One channel of a 12-channel pipette needs a body that carries the disposable tip and houses the piston; 60,000 are used a year. Heights are from its lower end face. The tip needs a cone of 4.75 mm at that face, widening 0.07 mm per mm, and sits 7 mm deep. A floor plate 2 mm thick, top at 25.5, has a 7.66 mm hole for the body, which must rest on the plate and be able to lift 2.5 mm. The neighbouring channels are 9 mm away. A 5 mm piston moves with its end between 15.5 and 39. It is sealed by a fixed O-ring, 4.8 × 1 mm, at about 40.7. A bush with a plug 1.65 mm long and 6.7 mm across closes the seal's seat from above; its flange rests at 43, pressed down by a spring with 4.4 to 8 N. Stripping a tip pulls down with 16 N. Steam at 121 °C.

Tip cone, bore and seal seat must share one axis, so they are one piece. PEI bears the steam and holds its size. It is moulded along the axis, which keeps the parting line off the cone and the seal seat.

The seal is fixed, so the piston never seals on the bore. That lets the bore have generous draft: 5.2 mm at the foot, 5.64 mm under the seal. The seat is 6.6 mm across, leaving 0.8 mm for the 1 mm cord, a 20% squeeze. Above it a 6.8 mm mouth takes the bush.

Outside, the body grows to 8.72 mm at the top, which leaves 0.28 mm to the next channel and a 0.96 mm wall round the mouth. The shoulder at 25.5 is 8.34 mm across. On the 7.66 mm hole it bears on about 8.5 mm², so 16 N and the spring's 4.4 N give 2.4 MPa. The cone's end edge is rounded 0.3 mm to lead into the tip.

The model, in OpenSCAD:

```openscad
// Cylinder. Cone, guide, shoulder, bore and O-ring gland; the cone's end face is at z = 0.

$fn = 96;

BLOW_OUT = 2.5;
EJECT = 4;
DOWN = BLOW_OUT + EJECT;
TIP_L = 50;
TIP_SEAT = 7;
TAPER = 0.07;
CONE_D = 4.75;
CONE_Z = TIP_L - TIP_SEAT;
FLOOR_Z1 = 68.5;
CYLINDER_TOP = 86;
GLAND_D = 6.6;
GLAND_MOUTH = 6.8;
GLAND_Z0 = 83.1;
GLAND_Z1 = 84.35;
PISTON_Z = 65;
ROUND_R = 0.3;
ROUND_STEPS = 24;

function h(z) = z - CONE_Z;

top = h(CYLINDER_TOP);
cone = 11;

// Rounded edge between the end face and the tapered cone
lean = atan(TAPER / 2);
round_x = CONE_D / 2 - ROUND_R / tan((90 + lean) / 2);
end_round = [
    for (i = [0 : ROUND_STEPS])
        let (a = -90 + (90 - lean) * i / ROUND_STEPS)
            [round_x + ROUND_R * cos(a), ROUND_R + ROUND_R * sin(a)]
];

module cylinder_body() {
    rotate_extrude()
        polygon(concat(
            [[1.15, 0]],
            end_round,
            [
                [(CONE_D + TAPER * 10) / 2, 10],
                [2.75, cone + 1.9],
                [3.6, cone + 3.4],
                [3.72, h(FLOOR_Z1)],
                [4.17, h(FLOOR_Z1)],
                [4.36, top],
                [GLAND_MOUTH / 2, top],
                [GLAND_MOUTH / 2, h(GLAND_Z1)],
                [GLAND_D / 2, h(GLAND_Z1) - 0.1],
                [GLAND_D / 2, h(GLAND_Z0)],
                [2.82, h(GLAND_Z0)],
                [2.6, h(PISTON_Z - DOWN) - 0.4],
                [1.35, cone + 2.3]
            ]
        ));
}

cylinder_body();
```
